The inboard bay of the right wing needs a filler that keeps its 0.8 mm plastic skins in shape. They ripple if left unsupported over more than 35 mm.

Datum: leading edge on the flat underside, at the panel's inboard end. x outboard, y aft, z up, mm. Chord 325, thickness 10%, constant along the bay.

Around it: ribs with faces at x 3 and 239.5, and a web at y 222. Through it:
- a box spar 15 wide at y 108, z 4 to 29
- a tube Ø25 at y 57, z 16
- a bundle of leads between y 132 and 160, up to z 20

A servo frame 65 × 53 is glued to the lower skin, centred at x 204.5, y 194.5, with its top at z 14. Its lead arrives from inboard at y 184.5.

At 3 g the air pulls on the skins with about 530 Pa. Mass counts. Ten a year.

A solid block would do the job but weigh too much, so I rout a grid from rigid foam. It needs two set-ups, underside first, then top.

The section follows the skins' inside with 0.15 for glue. Full-length windows leave ribs 4 mm wide, and the widest gap is about 31 mm, just ahead of the tube. A strip 8 mm deep stays at the nose to back the seam between upper and lower skin.

The spar's channel, 15.3 wide, and the tube's bed, 25.3 wide with a round top, are both open below, so the cutter reaches them from the underside. The lane for the leads passes through both end strips up to z 20.

Over the servo frame the foam is cut away to z 15, 1 mm above it; the foam above this still supports the upper skin. A groove 12 wide brings in the servo's lead. Window corners have a 5.5 radius for the cutter.

The model, in CadQuery:

```python
"""Centre inner core right. The origin is the brief's datum, but the finished piece is mirrored: outboard is -x."""

import math
import cadquery as cq

BOOM_X = 605
THRUST_Z = 166
CHORD = 325
ROOT_HALF, SADDLE_HALF = 95, 28
TAIL_THICK = 15
SKIN = 0.8
RIB = 3
BOND = 0.15
SKIN_BOND = 0.15
NOSE_HEIGHT, CAMBER, FLAT_FROM, EDGE = 0.03, 0.21, 0.3, 1.2


def wing_foil(u, chord, upper):
    """Height over the flat underside at the share u of the chord."""
    if upper:
        return chord * (1 - u) * (NOSE_HEIGHT + CAMBER * math.sqrt(u)) + EDGE * u
    return chord * NOSE_HEIGHT * max(0, 1 - math.sqrt(u / FLAT_FROM)) ** 3


LENGTH = BOOM_X - SADDLE_HALF - ROOT_HALF
HINGE = 240
SPAR_Y = 108
SPAR_Z = 4
SPAR_W = 15
CENTRE_SPAR_H = 25
TORQUE_D = 25
TORQUE_Y = 57
TORQUE_Z = 16
WEB_AHEAD = 18
WING_LANE = (132, 160)
LANE_TOP = 20
CHANNEL_W = 12
CHANNEL_R = 5.5
NOSE_STRIP, STRINGER, WING_STRINGERS = 9, 4, (130, 162, 193)
HORN_INBOARD = 20
BAY_AHEAD = 45.5
BAY_MID_X = -16.5
BAY_L = 59
BAY_W = 47
BAY_LEDGE = 3
SERVO_LEAD_Y = -10


def flank(upper, last, inset):
    """The points of one side of the aerofoil, from its nose back to the share last of the chord."""
    way = 1 if upper else -1
    at = lambda s: (CHORD * s * s, wing_foil(s * s, CHORD, upper))
    points = [(inset, at(0)[1])]
    for k in range(1, 13):
        s = math.sqrt(last) * k / 12
        (y, z), (y1, z1) = at(s), at(s + 1e-7)
        step = math.hypot(y1 - y, z1 - z)
        ty, tz = (y1 - y) / step, (z1 - z) / step
        points.append((y + way * inset * tz * (k < 12), z - way * inset * ty))
    return points


def pocket(x0, x1, y0, y1, top):
    """A cutter with rounded corners, standing on z = 0."""
    return (
        cq.Workplane("XY", origin=(x0, y0, 0))
        .box(x1 - x0, y1 - y0, top, centered=False)
        .edges("|Z")
        .fillet(CHANNEL_R)
    )


def channel(x0, x1, y, width, top):
    return pocket(x0, x1, y - width / 2, y + width / 2, top)


# Three ribs to a panel carry the hinge; foam cores fill the bays between them.
x0, x1 = RIB + BOND, (LENGTH - RIB) / 2 - BOND
back = HINGE - WEB_AHEAD - BOND

# A grid of rigid foam: it backs the skins' seam at the nose, ties them to the spars, and holds them every 30 mm against buckling
inset = SKIN + SKIN_BOND
top = flank(True, back / CHORD, inset)
under = flank(False, FLAT_FROM, inset)
core = (
    cq.Workplane("YZ", origin=(x0, 0, 0))
    .spline(top, parameters=list(range(13)))
    .lineTo(back, inset)
    .lineTo(*under[-1])
    .spline(under, parameters=list(range(13)))
    .wire()
    .extrude(x1 - x0)
)

# The windows between the core's stringers
groove_r = TORQUE_D / 2 + BOND
rows = [
    [NOSE_STRIP - STRINGER / 2, TORQUE_Y - groove_r - STRINGER / 2],
    [TORQUE_Y + groove_r + STRINGER / 2, SPAR_Y - (SPAR_W + STRINGER) / 2 - BOND],
    [SPAR_Y + (SPAR_W - STRINGER - 1) / 2, *WING_STRINGERS, back + CHANNEL_W],
]
for row in rows:
    for a, b in zip(row, row[1:]):
        core = core.cut(pocket(x0 + STRINGER, x1 - STRINGER, a + STRINGER / 2, b - STRINGER / 2, THRUST_Z - 20))

# Start, end, middle, width and top of each channel in the core's underside
start, end = x0 - CHANNEL_W, x1 + CHANNEL_W
bay_x = LENGTH / 2 - HORN_INBOARD + BAY_MID_X - BAY_L / 2 - BAY_LEDGE - 1
bay_y = HINGE - BAY_AHEAD
channels = {
    "spar": (start, end, SPAR_Y, SPAR_W + 2 * BOND, SPAR_Z + CENTRE_SPAR_H + BOND),
    "harness": (start, end, sum(WING_LANE) / 2, WING_LANE[1] - WING_LANE[0], LANE_TOP),
    "servo lead": (start, bay_x + CHANNEL_W, bay_y + SERVO_LEAD_Y, CHANNEL_W, TAIL_THICK),
    "servo bay": (bay_x, end, bay_y + CHANNEL_R, BAY_W + 2 * (BAY_LEDGE + CHANNEL_R + 1), TAIL_THICK),
}
for sizes in channels.values():
    core = core.cut(channel(*sizes))

# The bed for the round tube
groove = (
    cq.Workplane("YZ", origin=(0, TORQUE_Y, 0))
    .slot2D(2 * TORQUE_Z + 2 * groove_r, 2 * groove_r, 90)
    .extrude(LENGTH)
)
core = core.cut(groove)

result = core.mirror("YZ")
```
